Midway along each track of a 120 kg robot, a wheel presses the track to the floor. We need 600 of these wheels a year, without their hubs. Datum: the outboard face of the hub's flange, and the axis.

- The track's inner face runs 73 mm below the axis. The track is 100 mm wide, with its middle 26 mm outboard of the datum.
- Along its middle the track has drive lugs 36 mm wide and guide horns 15 mm high, which must pass freely.
- Steel hub: 56 mm diameter, reaching 67.8 mm outboard. Its flange is 80 mm across and 5 mm thick, with four M4 × 20 countersunk screws on a 68 mm circle, driven from inboard.
- A 47 mm cap in the hub stands 3.2 mm proud of the hub's outboard end.
- Fixed parts begin 7 mm inboard of the datum within 35 mm of the axis, and 23 mm inboard elsewhere.
- Load: up to 1.2 kN. Slurry and grit.

Slurry rules out a plastic that swells, since the hub is a press fit. HDPE takes up almost no water and runs quietly on rubber. The section is too thick to mould well, so I turn it from rod.

The diameter follows from the track: 146 mm. The wheel is 86 mm wide, inside the track's edges. A groove 38 mm wide and 17 mm deep gives the lugs 1 mm a side and the horns 2 mm. The lands beside it carry the load.

The bore is 55.91 mm, 0.09 mm under the hub. A press fit in plastic relaxes, so the screws also hold the wheel to the flange. They reach 15 mm into it, and the threads are 17 mm deep. The flange lies in an 82 mm recess.

At the outboard end the bore narrows to 47.6 mm. This 3 mm lip covers the hub's steel end and leaves the cap free.

CAD program (CadQuery, mm):

```python
"""Road wheel.

z runs outboard from the wheel's inboard face, which lies 15 mm inboard of the datum.
TRACK_Y, WHEEL_IN, WHEEL_OUT and WHEEL_HUB_Y are measured from the robot's middle, 229 mm inboard of the datum.
"""

import math
import cadquery as cq

TRACK_Y = 255
DRIVE_LUG_W = 36
HORN_H = 15
ROAD_D = 146
WHEEL_IN, WHEEL_OUT = 214, 300
WHEEL_W = WHEEL_OUT - WHEEL_IN
GROOVE_AT, GROOVE_DEPTH = TRACK_Y - WHEEL_IN, HORN_H + 2
WHEEL_GROOVE_W = DRIVE_LUG_W + 2
COARSE = {3: 0.5, 4: 0.7, 5: 0.8, 6: 1, 8: 1.25, 10: 1.5, 12: 1.75}
WHEEL_BEARING = (25, 47, 12)
WHEEL_HUB_Y = 224
WHEEL_HUB_D = 56
WHEEL_FLANGE_D = 80
WHEEL_FLANGE_T = 5
WHEEL_SCREW_PCD = 68
WHEEL_THREAD = 17
WHEEL_BORE = [(WHEEL_FLANGE_D + 2, WHEEL_HUB_Y + WHEEL_FLANGE_T - WHEEL_IN, 1), (WHEEL_HUB_D - 0.09, WHEEL_W - 3, 1), (WHEEL_BEARING[1] + 0.6, WHEEL_W, 0)]


def drill_depth(size, thread, run_on=3):
    return thread + run_on * COARSE[size]


def blind_hole(size, thread, run_on=3):
    """A blind tapped hole with the tap drill's run-on, in pitches, and its 140 degree point."""
    core, floor = (size - COARSE[size]) / 2, drill_depth(size, thread, run_on)
    return (
        cq.Workplane("XZ")
        .polyline([(0, 0), (size / 2, 0), (size / 2, thread), (core, thread), (core, floor), (0, floor + core * math.tan(math.radians(20)))])
        .close()
        .revolve(360, (0, 0, 0), (0, 1, 0))
    )


diameter = ROAD_D
(flange_d, flange_z, flange_c), (hub_d, hub_z, hub_c), (end_d, end_z, _) = WHEEL_BORE

part = (
    cq.Workplane("XZ")
    .polyline([
        # Outside
        (diameter / 2 - 2, 0),
        (diameter / 2, 2),
        (diameter / 2, GROOVE_AT - WHEEL_GROOVE_W / 2),
        (diameter / 2 - GROOVE_DEPTH, GROOVE_AT - WHEEL_GROOVE_W / 2),
        (diameter / 2 - GROOVE_DEPTH, GROOVE_AT + WHEEL_GROOVE_W / 2),
        (diameter / 2, GROOVE_AT + WHEEL_GROOVE_W / 2),
        (diameter / 2, WHEEL_W - 2),
        (diameter / 2 - 2, WHEEL_W),
        # Bore
        (end_d / 2, end_z),
        (end_d / 2, hub_z),
        (hub_d / 2, hub_z),
        (hub_d / 2, flange_z + hub_c),
        (hub_d / 2 + hub_c, flange_z),
        (flange_d / 2, flange_z),
        (flange_d / 2, flange_c),
        (flange_d / 2 + flange_c, 0),
    ])
    .close()
    .revolve(360, (0, 0, 0), (0, 1, 0))
)

screw_hole = blind_hole(4, WHEEL_THREAD).val()
screw_holes = (
    cq.Workplane("XY", origin=(0, 0, flange_z))
    .polarArray(WHEEL_SCREW_PCD / 2, 0, 360, 4)
    .eachpoint(lambda loc: screw_hole.moved(loc), useLocalCoordinates=True)
)

result = part.cut(screw_holes)
```
